The sensor post of a driverless truck ends in two upright steel tubes. This part ties their tops together and carries everything above and below.

Datum: midway between the tubes; x forward, y sideways, mm.
- Tubes: 50 x 40 (x by y), wall 3, at (0, ±92), to be welded. Cables come up inside both. A light bar lies flat on each tube's outer face, right up to this part.
- Navigation scanner, 0.8 kg, 76 across about (43, 0): M5 screws from below at (15, 0) and (43, ±28).
- Two pillars for its roof: M6 from below at (-21, ±56). The roof's back sheet, 156 wide, comes down against this part at x = -53.
- Moulded cover: x = -53 to 90, y = ±78, with shoulders over the tubes from x = -29 to 63, y = ±114. M4 screws from above at (-38, ±63) and (75, ±63).
- Lamps underneath: M4 at (63, ±31) and (46, ±69); 7.7 mm spigots at (46, ±93); a cable grommet for a 7 mm hole at (63, 44).
- A camera's back plate, 126 wide, is welded on at x = 90.

The scanner must stay level. 200 yearly.

Loads are small here; the part is mostly a pattern of holes that must agree with each other. One flat laser-cut plate, with its smallest holes drilled, puts them all in place, and mild steel welds straight to the tubes.

The outline is the cover's own: a middle of 143 x 156 mm with a wing over each tube. The cover then closes on the plate's edge all round, save at the two rear corners. These are square where the cover's have an 8 mm radius, so they stand out 3.3 mm, flush with the roof's back sheet. The straight front edge takes the camera's back plate.

Thickness is 6 mm. That gives the M4 screws of cover and lamps their thread in the plate itself: 8 mm long, they pass 3 mm of cover or lamp and hold in 5 mm, 1.25 diameters, so no nuts are needed inside the cover. They must be no longer, since the two at (63, ±31) end 1 mm below the scanner's seat. The plate is also a stiff, flat seat for the scanner, which stands up to 81 mm ahead of the tubes' axes.

Scanner and pillars have their own threads, so their holes are plain, 5.5 and 6.6 mm. Over each tube a 28 mm hole passes the cables; it lies inside the tube's 34 mm bore, so the tube's whole end meets the plate. The weld runs along the tube's front, rear and inner faces only: outside, the plate stands out just 2 mm, and the light bar needs that face clear.

The model, in OpenSCAD:

```openscad
// Head plate. x = 0 lies 125 mm behind the tubes' axes, and z = 0 on the plate's underside.

$fn = 96;

SIDES = [-1, 1];  // right, left
CLEAR_5 = 5.5;  // ISO 273 clearance holes
CLEAR_6 = 6.6;
POST_X = 125;
POST_Y = 92;
POST_TUBE = [50, 40, 3, 4];
POST_OUT = POST_Y + POST_TUBE[1] / 2;
HEAD_X = [72, 215];
HEAD_HALF = 78;
HEAD_T = 6;
HEAD_R = 8;
WING_X = [96, 188];
WING_HALF = POST_OUT + 2;
WING_R = 4;
WING_ROOT_R = 3;
LIDAR_X = 168;
LIDAR_SCREWS = [[0, 28], [0, -28], [-28, 0]];
PILLAR_X = 104;
PILLAR_Y = 56;
SHELL_SCREWS = [for (x = [87, 200], s = SIDES) [x, s * 63]];
SPOT_X = 188;
SPOT_PITCH = 62;
SPOT_LEAD_Y = 44;
LINE_LAMP = [171, 93];
LINE_SCREW = 24;
SPOT_GROMMET = 7;  // hole

// Round holes in the sketch.
module holes(d, places) {
    for (p = places) translate(p) circle(d = d);
}

// The head, with its two front corners rounded.
module head() {
    hull() {
        translate([HEAD_X[0], -HEAD_HALF])
            square([HEAD_X[1] - HEAD_R - HEAD_X[0], 2 * HEAD_HALF]);
        for (s = SIDES)
            translate([HEAD_X[1] - HEAD_R, s * (HEAD_HALF - HEAD_R)]) circle(HEAD_R);
    }
}

// The wings over the posts, as one strip across the head.
module wings() {
    offset(r = WING_R) offset(delta = -WING_R)
        translate([WING_X[0], -WING_HALF])
            square([WING_X[1] - WING_X[0], 2 * WING_HALF]);
}

module outline() {
    offset(r = -WING_ROOT_R) offset(delta = WING_ROOT_R)
        union() {
            head();
            wings();
        }
}

linear_extrude(HEAD_T)
    difference() {
        outline();
        holes(28, [for (s = SIDES) [POST_X, s * (POST_Y - 2)]]);
        holes(CLEAR_5, [for (p = LIDAR_SCREWS) [LIDAR_X + p[0], p[1]]]);
        holes(CLEAR_6, [for (s = SIDES) [PILLAR_X, s * PILLAR_Y]]);
        holes(4, SHELL_SCREWS);
        holes(4, [for (s = SIDES) [SPOT_X, s * SPOT_PITCH / 2]]);
        holes(4, [for (s = SIDES) [LINE_LAMP[0], s * (LINE_LAMP[1] - LINE_SCREW)]]);
        holes(8, [for (s = SIDES) [LINE_LAMP[0], s * LINE_LAMP[1]]]);
        holes(SPOT_GROMMET, [[SPOT_X, SPOT_LEAD_Y]]);
    }
```
